- Small gear of the first cluster in a reversing gear motor. It takes torque from a plastic wheel moulded onto it and drives the next wheel.
- Turns on a fixed, hardened 3 mm pin, about 770 r/min, in grease at up to 60 °C.
- Datum: its front thrust face, at 0.
- Driven wheel: 50 teeth, module 0.5, 20°, profile shift −0.4, from 0 to 4 mm, on an axis 15.56 mm away. The ratio must be 50:12.
- The plastic wheel's hub takes up 5.7 to 10.4 mm.
- Steel shims at both ends stand 11.1 mm apart; 0.2 mm of play is wanted on each side. The plastic must not rub on them.
- Torque in a stall: 0.52 N·m, either way.
- 50,000 a year.

In a stall the teeth carry 0.52 N·m / 3 mm = 173 N on a width of 4 mm, and they meet more often than those of the wheel. That calls for hardened teeth, so the pinion is turned and hobbed from 16MnCr5 and case hardened. Bore and thrust face are ground afterwards.

Twelve teeth would be undercut, so the profile is shifted by +0.4 module, which also suits the wheel's −0.4. The toothed part is 5.7 mm long. If both gears float to opposite ends of their play, at least 3.6 mm of the wheel's 4 mm stays in mesh.

Behind it the hub is 5 mm in diameter, just under the 5.15 mm root circle, so the hob runs out freely. A straight knurl from 6 to 10 mm holds the plastic: on a smooth hub only the plastic's shrinkage would grip, against 0.52 N·m / 2.5 mm = 208 N at the surface, and the wheel could slip in a stall. The knurl has 31 grooves of 0.5 mm pitch, 0.2 mm deep, and is 5 mm across its crests, so that it stays under the root circle. It is rolled before hardening, on a band turned to 4.84 mm, since rolling raises the crests. The stall torque shears the plastic in the grooves with 208 N / (31 × 0.39 mm × 4 mm) = 4.3 MPa. The hub ends 0.3 mm beyond the plastic, so steel runs on the shim. The total is 10.7 mm. The bore of 3.04 mm runs on the pin and leaves 1 mm of steel under the roots and 0.78 mm under the knurl.

The part in CadQuery (millimetres):

```python
"""First pinion."""

import math
import cadquery as cq


def polar(radius, angle, centre=(0, 0)):
    return centre[0] + radius * math.cos(math.radians(angle)), centre[1] + radius * math.sin(math.radians(angle))


MODULE_2 = 0.5
PINION_2 = 12
PRESSURE_ANGLE = 20
SHIFT = 0.4  # profile shift: plus on the pinions, minus on the steel wheels, none on the plastic wheel
BACKLASH = 0.07  # taken off each steel tooth, in modules
PIN_RUN = 3.04
FIRST_TEETH_L = 5.7
FIRST_HUB_D = 5
FIRST_HUB_L = 5
FIRST_L = FIRST_TEETH_L + FIRST_HUB_L
FIRST_KNURL_Z = 6
FIRST_KNURL_L = 4
FIRST_KNURL_PITCH = 0.5
FIRST_KNURL_DEPTH = 0.2


def tip_diameter(module, teeth, shift):
    return module * (teeth + 2 + 2 * shift)


def gear(module, teeth, shift, thinning=BACKLASH):
    """Outline of an involute spur gear with a tooth on +x."""
    pressure = math.radians(PRESSURE_ANGLE)
    base, tip = module * teeth / 2 * math.cos(pressure), tip_diameter(module, teeth, shift) / 2
    root, round_root = tip - 2.25 * module, 0.3 * module

    def half_tooth(radius):
        roll = math.acos(min(base / radius, 1))
        thick = (math.pi / 2 + 2 * shift * math.tan(pressure) - thinning) / teeth
        return math.degrees(thick + math.tan(pressure) - pressure - math.tan(roll) + roll)

    radii = [root + round_root + (tip - root - round_root) * k / 6 for k in range(7)]
    foot, spread = half_tooth(radii[0]), math.degrees(round_root / root)
    outline = cq.Workplane("XY").moveTo(*polar(root, -foot - spread))
    for k in range(teeth):
        middle = 360 * k / teeth
        rising, falling = ([polar(r, middle + side * half_tooth(r)) for r in radii] for side in (-1, 1))
        hollows = [polar(root + 0.3 * round_root, middle + side * (foot + 0.3 * spread)) for side in (-1, 1)]
        outline = (
            outline.threePointArc(hollows[0], rising[0])
            .spline(rising[1:], includeCurrent=True)
            .threePointArc(polar(tip, middle), falling[-1])
            .spline(falling[-2::-1], includeCurrent=True)
            .threePointArc(hollows[1], polar(root, middle + foot + spread))
            .threePointArc(polar(root, middle + 180 / teeth), polar(root, middle + 360 / teeth - foot - spread))
        )
    return outline.close()


# straight knurl with 90 degree grooves, which holds the plastic wheel
knurl = (
    cq.Workplane("XY")
    .workplane(offset=FIRST_KNURL_Z)
    .polarArray(FIRST_HUB_D / 2, 0, 360, round(math.pi * FIRST_HUB_D / FIRST_KNURL_PITCH))
    .polygon(4, 2 * FIRST_KNURL_DEPTH)
    .extrude(FIRST_KNURL_L)
)

pinion = (
    gear(MODULE_2, PINION_2, SHIFT)
    .extrude(FIRST_TEETH_L)
    .union(cq.Workplane("XY").circle(FIRST_HUB_D / 2).extrude(FIRST_L))
    .cut(knurl)
    .cut(cq.Workplane("XY").circle(PIN_RUN / 2).extrude(FIRST_L))
)

result = pinion
```
